We need the front half of the cover round a robot's driving base. It hides wheels, battery and electronics, and lets a laser scanner look out. A rear half meets it at y 0.

Datum: floor and the robot's upright axis; front is −y.
- Above: the tower's cover, radius 195, begins at 348.5.
- Wheels at both sides: their outer corners reach 203 from the axis, at a height of 82.
- Chassis disc: radius 204, 70 to 75 high.
- Three swivel casters under it: their wheels swing out to 209 from the axis, at a height of 25.
- Fixing faces with M4 threads: (±93, −170), 94 high; (±172, −15), 309 high.
- Scanner: axis at y −110; body 76 across up to 297, turning head 68 across up to 330. It needs a free view of 220° and stays on the frame when the cover comes off forward.

The base may be 480 wide and must clear 8 mm sills. Trolleys and shoes will hit it. It surrounds a lithium pack. 1,000 a year.

A lithium pack behind it calls for flame-retardant ABS. The shape, with its slot and sunk screws, calls for moulding. The wall is 3 mm.

The skirt widens from radius 195, flush with the tower, to 216 near the floor, and ends 25 mm up, well over the sills. Down there its inner face at 213 clears the swinging casters by 4 mm. At the wheels an arch swells to 215, so its inner face at 212 clears the tyres' corners by 9 mm.

The scanner looks out of a slot across the front. The slot's back wall passes 22 mm behind the scanner's axis and sweeps back by 20° on each side, so a beam 20° to the rear runs alongside it and never meets it: 180 + 2 × 20 = 220°. Floor and roof of the slot open outward, which also frees it from the mould.

The notch for the scanner is open to the rear, so the skirt pulls off forward past it.

The upper screws lie in the slot, and all four heads are sunk in 12 mm cups.

CAD program (CadQuery, mm):

```python
"""Front skirt."""

import math
import cadquery as cq

SIDES = (1, -1)
WALL = 3
DRAFT = 1
CLEAR = {3: 3.4, 4: 4.5, 5: 5.5, 6: 6.6}  # clearance holes by thread
CUP_D = 12
CUP_WALL = 2.5
BASE_R, BAND_R = 216, 195
SKIRT_Z0, SKIRT_Z1 = 25, 348
SKIRT_FLARE = ((BAND_R, 278, 60), (204, 232, 200), (211, 50, 8), (BASE_R, 43, 8))  # radius, height, blend
ARCH = ((56, 215, 118), (115, 215, 113), (170, 214.5, 106), (205, 213.5, 98), (232, 210.5, 85), (254, 205.5, 68), (272, 199, 50), (286, 190, 36))  # height, radius, half length
ARCH_SHOULDER = 26
SLOT_Z0, SLOT_Z1, SLOT_BLEND = 287, 326, 8  # the lidar slot at its back wall
SLOT_APEX_Y, SLOT_SWEEP, SLOT_FALL, SLOT_RISE = -88, 20, 2.3, 5
LIDAR_Y = -110
LIDAR_Z = 272
LIDAR_D = 76
COLLAR_R, COLLAR_Z = 50, 297
CHASSIS_Z = 70
CHASSIS_T = 5
PLATE = 4
CHASSIS_EDGE = 160
PILLAR = 16
PILLAR_L = 131
PILLAR_CROSS = 32
MID_Z = CHASSIS_Z + CHASSIS_T + PILLAR_L
UPPER_Z = MID_Z + PLATE + PILLAR_L
SLOT_PILLAR = (172, -7)
SKIRT_TAB_X, SKIRT_TAB_Z = 93, 94  # the lower screws: distance from the middle, height


def tan(angle):
    return math.tan(math.radians(angle))


def polar(radius, angle):
    return radius * math.cos(math.radians(angle)), radius * math.sin(math.radians(angle))


def outline(corners, workplane):
    """A closed wire through corners (u, v), or (u, v, radius) where they are rounded."""
    points, runs = [cq.Vector(c[0], c[1]) for c in corners], []
    for k, (p, corner) in enumerate(zip(points, corners)):
        if len(corner) < 3:
            runs.append([(p.x, p.y)])
            continue
        a, b = (points[k - 1] - p).normalized(), (points[(k + 1) % len(points)] - p).normalized()
        r, half = corner[2], a.getAngle(b) / 2
        run = (p + a * (r / math.tan(half)), p + (a + b).normalized() * (r / math.sin(half) - r), p + b * (r / math.tan(half)))
        runs.append([(q.x, q.y) for q in run])
    wire = workplane.moveTo(*runs[0][-1])
    for run in runs[1:]:
        wire = wire.lineTo(*run[0])
        if len(run) > 1:
            wire = wire.threePointArc(run[1], run[2])
    if len(runs[0]) > 1:
        wire = wire.lineTo(*runs[0][0]).threePointArc(runs[0][1], runs[0][2])
    return wire.close()


def mirrored(corners):
    """The right half of an outline, and its image across the y axis."""
    return [*corners, *[(-c[0], *c[1:]) for c in reversed(corners)]]


def cone(diameter, start, length, draft=DRAFT):
    """A drafted boss or pin that has this diameter at its start, and grows toward the front."""
    return cq.Workplane(obj=cq.Solid.makeCone(diameter / 2, diameter / 2 + length * tan(draft), length, cq.Vector(*start), cq.Vector(0, -1, 0)))


def arch_section(z, radius, half, inset):
    section = (
        cq.Sketch()
        .circle(radius - inset)
        .rect(3 * radius, 2 * (half - inset), mode="i")
        .vertices("<Y or >Y")
        .fillet(ARCH_SHOULDER - inset)
        .reset()
    )
    return section.faces().val().outerWire().moved(cq.Location(cq.Vector(0, 0, z)))


def base_body(inset):
    """The base's outer body with its wheel arches, or the room that lies this far inside it."""
    z0, z1 = SKIRT_Z0 - bool(inset), SKIRT_Z1 + bool(inset)
    flare = [(r - inset, z - inset / 4, blend) for r, z, blend in SKIRT_FLARE]
    corners = [(0, z1), (BAND_R - inset, z1), *flare, (BASE_R - inset, z0), (0, z0)]
    body = outline(corners, cq.Workplane("YZ")).revolve(360, (0, 0, 0), (0, 1, 0))
    rows = ((SKIRT_Z0 + 8, *ARCH[0][1:]), *ARCH)
    arches = cq.Solid.makeLoft([arch_section(*row, inset) for row in rows])
    front = cq.Workplane("XZ", origin=(0, 8 * bool(inset), 0)).rect(1000, 1000).extrude(500)
    return body.union(cq.Workplane(obj=arches)).intersect(front)


def slot_room(grow):
    """The lidar slot, grown all round by so much."""
    deep = 125
    across = cq.Plane((0, SLOT_APEX_Y, 0), (*polar(1, SLOT_SWEEP - 90), 0), (*polar(1, SLOT_SWEEP + 180), 0))
    section = [(-grow, SLOT_Z0 - grow, SLOT_BLEND + grow), (deep, SLOT_Z0 - grow - deep * tan(SLOT_FALL)), (deep, SLOT_Z1 + grow + deep * tan(SLOT_RISE)), (-grow, SLOT_Z1 + grow, SLOT_BLEND + grow)]
    r = COLLAR_R - grow
    collar = outline(
        mirrored([(r - 2.5, LIDAR_Y - r, r - 3), (r + 3, LIDAR_Y + COLLAR_R)]),
        cq.Workplane("XY", origin=(0, 0, COLLAR_Z - 25)),
    ).extrude(30, taper=4)
    above = cq.Workplane(cq.Plane((0, LIDAR_Y, COLLAR_Z - grow), (1, 0, 0), (0, -tan(DRAFT), 1))).rect(400, 400).extrude(50)
    right = cq.Workplane("YZ").rect(1000, 1000).extrude(500)
    return (
        outline(section, cq.Workplane(across))
        .extrude(BASE_R, both=True)
        .intersect(right)
        .mirror("YZ", union=True)
        .cut(collar.cut(above))
    )


def lidar_notch():
    """The opening through which the lidar stands in its slot; it is open to the rear."""
    r = LIDAR_D / 2 + 1
    return outline(
        mirrored([(r - 0.5, LIDAR_Y - r, r - 0.5), (r + 6, LIDAR_Y + 2 * r)]),
        cq.Workplane("XY", origin=(0, 0, LIDAR_Z)),
    ).extrude(SKIRT_Z1 - WALL - LIDAR_Z)


def cup(seat, grow):
    """The sunk room of a screw head, grown by so much. A seat is (x, distance of the frame's face from the axle, height)."""
    x, y, z = seat
    return cone(CUP_D + 2 * grow, (x, -y - WALL + grow * WALL / CUP_WALL, z), BASE_R + 4 - y)


def screw_hole(seat):
    x, y, z = seat
    return cq.Workplane("XZ", origin=(x, 1 - y, z)).circle(CLEAR[4] / 2).extrude(WALL + 2)


LOW_SEATS = [(s * SKIRT_TAB_X, CHASSIS_EDGE + 2 * CHASSIS_T, SKIRT_TAB_Z) for s in SIDES]
SLOT_SEATS = [(s * SLOT_PILLAR[0], PILLAR / 2 - SLOT_PILLAR[1], UPPER_Z - PILLAR_CROSS) for s in SIDES]

skirt = base_body(0).cut(base_body(WALL).cut(slot_room(WALL)))
for x, y, z in SLOT_SEATS:
    skirt = skirt.union(cone(CUP_D + 2 * CUP_WALL, (x, -y, z), 16))
skirt = skirt.cut(slot_room(0)).cut(lidar_notch())
for x, y, z in SLOT_SEATS:
    skirt = skirt.cut(cone(CUP_D, (x, -y - WALL, z), 16)).cut(screw_hole((x, y, z)))

cup_limit = base_body(WALL / 2)
for seat in LOW_SEATS:
    skirt = skirt.union(cup(seat, CUP_WALL).intersect(cup_limit)).cut(cup(seat, 0)).cut(screw_hole(seat))

result = skirt
```
